- Drives the input of a robot wrist's gear unit from a toothed belt, and supports a second shaft that runs through its middle.
- Datum: end face of the gear unit's input hub, measured outward.
- Hub: 32 mm across, stands 5 mm out of the gear unit's housing, four M3 threads 4.6 mm deep on a 25 mm circle.
- Belt: HTD 5M, 9 mm wide, its middle 3.5 mm out; 28 teeth here. The motor's pulley has flanges on both sides.
- Through shaft: 8 mm, in a ball bearing 8 x 16 x 5 mm that lies from 0 to 5 mm. A 12 mm collar on the shaft comes in from outside to meet the bearing's inner ring.
- Another pulley turns from 11.5 mm outward.
- Up to 3,500 rpm, 0.7 N m, 30 N belt pull a side.
- We need 400 a year.

Everything has to fit in the 11.5 mm before the next pulley, so the belt, bearing and fixing share one short disc. It is 11 mm long and reaches 9 mm out, which leaves 2.5 mm.

I turn it from 6061 and mill the 28 grooves. The tip diameter is 43.4 mm. It has no flanges, since the motor's pulley already guides the belt.

A recess 2 mm deep fits over the 32 mm hub and centres the pulley. Behind it lies the bearing seat, 15.99 mm, which grips the outer ring. The seat ends in a shoulder with a 13 mm hole, which passes the 12 mm collar but stops the ring.

Four M3 screws go in from outside with their heads sunk 3.2 mm, so they cannot touch the neighbour. The grooves' floors stay almost 4 mm outside the head bores.

The model, in CadQuery:

```python
"""Pulley of the wrist's gear unit (J5). z = 0 is its outer face, 9 mm out from the end face of the unit's hub; z runs inward, toward the unit."""

import math
import cadquery as cq

CLEAR = {3: 3.4, 4: 4.5, 5: 5.5, 6: 6.6, 8: 9, 10: 11, 12: 13.5, 16: 18}


def polar(radius, angle):
    return radius * math.cos(math.radians(angle)), radius * math.sin(math.radians(angle))


J5_TEETH = (18, 28)
HUB_PCD, HUB_COUNT, HUB_SCREW = 25, 4, 3
BEARING_SEAT_R = 7.995
BELT_LAND = 0.57
GROOVE_DEEP, GROOVE_R, GROOVE_FLANK, GROOVE_TIP = 2.16, 1.56, 7, 0.48


def pulley_r(teeth):
    return 5 * teeth / math.tau - BELT_LAND


def pulley_grooves(teeth, z0, z1):
    """The grooves between the teeth, the first on x, each with a round bottom, straight flanks and round tips."""
    flank, tips, deep = math.radians(GROOVE_FLANK), pulley_r(teeth) - GROOVE_TIP, pulley_r(teeth) - GROOVE_DEEP + GROOVE_R
    half = math.degrees(flank + math.asin((GROOVE_R + GROOVE_TIP - deep * math.sin(flank)) / tips))
    u, v = polar(tips, half)
    end = GROOVE_FLANK - 90  # where the round tip meets the flank
    tip = [(u + x, v + y) for x, y in (polar(GROOVE_TIP, a) for a in (half, (half + end) / 2, end))]
    x, y = polar(GROOVE_R, GROOVE_FLANK + 90)
    bottom = (deep + x, y)
    after = [(x, -y) for x, y in reversed(tip)]
    groove = (
        cq.Workplane("XY", origin=(0, 0, z0))
        .moveTo(*tip[0])
        .threePointArc(tip[1], tip[2])
        .lineTo(*bottom)
        .threePointArc((deep - GROOVE_R, 0), (bottom[0], -bottom[1]))
        .lineTo(*after[0])
        .threePointArc(after[1], after[2])
        .lineTo(after[2][0] + 1, after[2][1])
        .lineTo(tip[0][0] + 1, tip[0][1])
        .close()
        .extrude(z1 - z0)
        .val()
    )
    return cq.Workplane("XY").polarArray(0, 0, 360, teeth).eachpoint(lambda loc: groove.moved(loc))


PULLEY_FACE = 11
J5_PULLEY = [(6.5, 0), (pulley_r(J5_TEETH[1]), 0), (pulley_r(J5_TEETH[1]), PULLEY_FACE), (16.3, PULLEY_FACE), (16, PULLEY_FACE - 0.3), (16, 9), (8.3, 9),
             (BEARING_SEAT_R, 8.7), (BEARING_SEAT_R, 4), (6.5, 4)]

pulley = (
    cq.Workplane("XZ")
    .polyline(J5_PULLEY)
    .close()
    .revolve(360, (0, 0, 0), (0, 1, 0))
    .cut(pulley_grooves(J5_TEETH[1], 0, PULLEY_FACE))
    .faces("<Z")
    .workplane(origin=(0, 0, 0))
    .polarArray(HUB_PCD / 2, 0, 360, HUB_COUNT)
    .cboreHole(CLEAR[HUB_SCREW], 6.5, 3.2)
)

result = pulley
```
